Please design the outer shell for the charging end of a mobile laboratory robot. Heights are from the floor; left and right are as seen from outside.

- Outline: 470 wide, corner radius 66, from the chassis plate at 200 to the deck's underside at 667, and 128 back to the doors.
- Fixing: M4 studs hang from the deck, and M4 screws rise through the chassis plate. Both stand 18 behind the face at ±110, and 106 behind it at ±217 from the centre line.
- Inside, a thick plate under the deck starts 41 behind the face and 33 inside the sides.
- Front openings: buttons of 22 mm at 69 and 111 right, height 604; a 40 mm isolator 50 left, height 577.
- Left side: a 22 mm key switch, 108 back, height 540.
- Charging panel centred at 426: live M6 nuts with 18 mm washers at ±55, M3 screws at ±100, ±50.

Wiped daily, often bumped. 50 yearly.

The shell has to take knocks and disinfectant and be fixed without visible screws. It is 1.52 mm DC01 steel, cut, bent round both corners and powder coated. At fifty a year this needs no tool of its own.

Flanges 26 mm wide turn inward at top and bottom. They end short of the thick plate, by 15 mm at the front and 7 mm at the sides. They stop before the rounded corners, because a flange there would have to be drawn rather than bent. A wall that stopped in those corners where the flanges' bends begin would end 3 mm below the deck and 3 mm above the chassis plate. Disinfectant could run into the cabinet through the upper slit, and a wet cloth could push it in through the lower one. So the wall reaches 2.5 mm further there, both up and down. A notch 2 mm wide parts it from the end of each flange, so that the flange can be bent. Silicone closes the last 0.5 mm under the deck, and the notches, once the deck is on. The chassis plate's edge lies 2.5 mm inside the wall, so at the bottom a bead of silicone, laid from below, bridges 2.5 mm and fills the notches. The flanges also begin 4 mm from the wall's ends at the doors. That leaves four gaps, 4 mm wide and 3 mm high, which are filled with silicone in the same way.

The lower flange has four clinch nuts for the screws from below. The upper one has plain 4.5 mm holes for the deck's studs, so the deck locates that edge.

Button holes are 22.3 mm and the isolator's 40.4 mm. Behind the charging panel the two holes are 40 mm, which keeps painted steel 11 mm away from the live washers.

The part in CadQuery (millimetres):

```python
"""Front skin, drawn at the +x end: its face is x = 396, z = 0 is the floor, and +y is right as seen from outside."""

import cadquery as cq

SKIN_T = 1.52
SHEET_T = 3.04
CLEAR = {2: 2.4, 2.5: 2.9, 3: 3.4, 4: 4.5, 5: 5.5, 6: 6.6, 8: 9, 10: 11}
CLINCH_HOLE = 5.4  # for a clinch nut M4
LENGTH, WIDTH, CORNER = 792, 470, 66
SILL, DECK = 200, 670  # lower and upper edge of the cabinet
LOAD_TOP = DECK - SHEET_T
SEAM_X = 268
RETURN = 26
CORNER_GAP, RELIEF = 0.5, 2  # silicone over and under the wall's rounded corners; notch between them and the flanges
SKIN_SCREWS = [(378, -110), (378, 110), (290, -217), (290, 217)]
PANEL_Z = 426
PANEL_SCREWS = (200, 100)
CONTACT_Y = 55
BUTTON_PITCH = 42
FRONT_BEZEL = (-90, 604)
ISOLATOR_AT = (50, 577)
RELEASE_KEY = (288, 540)  # on the left side: distance from the cabinet's middle, height


def wall(start, end):
    """The upright sheet round the +x end, between two heights."""
    x, y, t = LENGTH / 2, WIDTH / 2, SKIN_T
    return (
        cq.Workplane("XY", origin=(0, 0, start))
        .moveTo(SEAM_X, -y)
        .lineTo(x - CORNER, -y)
        .tangentArcPoint((x, CORNER - y), relative=False)
        .lineTo(x, y - CORNER)
        .tangentArcPoint((x - CORNER, y), relative=False)
        .lineTo(SEAM_X, y)
        .lineTo(SEAM_X, y - t)
        .lineTo(x - CORNER, y - t)
        .tangentArcPoint((x - t, y - CORNER), relative=False)
        .lineTo(x - t, CORNER - y)
        .tangentArcPoint((x - CORNER, t - y), relative=False)
        .lineTo(SEAM_X, t - y)
        .close()
        .extrude(end - start)
    )


def hook(plane, edge):
    """The section of a flange turned in at the lower edge."""
    z, t = SILL, SKIN_T
    return (
        plane.moveTo(edge - RETURN, z)
        .lineTo(edge - 2 * t, z)
        .tangentArcPoint((edge, z + 2 * t), relative=False)
        .lineTo(edge, z + 9)
        .lineTo(edge - t, z + 9)
        .lineTo(edge - t, z + 2 * t)
        .tangentArcPoint((edge - 2 * t, z + t), relative=False)
        .lineTo(edge - RETURN, z + t)
        .close()
    )


def end_shell():
    """A skin round the +x end, with flanges turned in at both edges."""
    x, y, t, reach = LENGTH / 2, WIDTH / 2, SKIN_T, CORNER + 10 - RELIEF
    front_flange = hook(cq.Workplane("XZ"), x).extrude(y - CORNER - 10, both=True)
    side_flange = hook(cq.Workplane("YZ", origin=(SEAM_X + 4, 0, 0)), y).extrude(x - CORNER - 10 - SEAM_X - 4)
    # no flange here, so the wall itself reaches on
    corners = wall(SILL + CORNER_GAP, SILL + 2 * t).intersect(
        cq.Workplane("XY", origin=(x - reach / 2, 0, SILL))
        .pushPoints([(0, reach / 2 - y), (0, y - reach / 2)])
        .rect(reach, reach)
        .extrude(9)
    )
    body = wall(SILL + 2 * t, LOAD_TOP - 2 * t)
    for part in (front_flange, side_flange, side_flange.mirror("XZ"), corners):
        body = body.union(part).union(part.mirror("XY", (0, 0, (SILL + LOAD_TOP) / 2)))
    return body


def holes(plane, places, d):
    return plane.pushPoints(places).circle(d / 2).extrude(-SKIN_T)


def face():
    return cq.Workplane("YZ", origin=(LENGTH / 2, 0, 0))


bezel_y, bezel_z = -FRONT_BEZEL[0], FRONT_BEZEL[1]
buttons = [(bezel_y + side * BUTTON_PITCH / 2, bezel_z) for side in (-1, 1)]
panel_screws = [(i * PANEL_SCREWS[0] / 2, PANEL_Z + k * PANEL_SCREWS[1] / 2) for i in (-1, 1) for k in (-1, 1)]

result = (
    end_shell()
    .cut(holes(cq.Workplane("XY", origin=(0, 0, SILL + SKIN_T)), SKIN_SCREWS, CLINCH_HOLE))
    # the deck's studs locate the upper edge
    .cut(holes(cq.Workplane("XY", origin=(0, 0, LOAD_TOP)), SKIN_SCREWS, CLEAR[4]))
    .cut(holes(face(), buttons, 22.3))
    .cut(holes(face(), [(-ISOLATOR_AT[0], ISOLATOR_AT[1])], 40.4))
    .cut(holes(cq.Workplane("XZ", origin=(0, -WIDTH / 2, 0)), [RELEASE_KEY], 22.3))
    .cut(holes(face(), [(side * CONTACT_Y, PANEL_Z) for side in (-1, 1)], 40))
    .cut(holes(face(), panel_screws, CLEAR[3]))
)
```
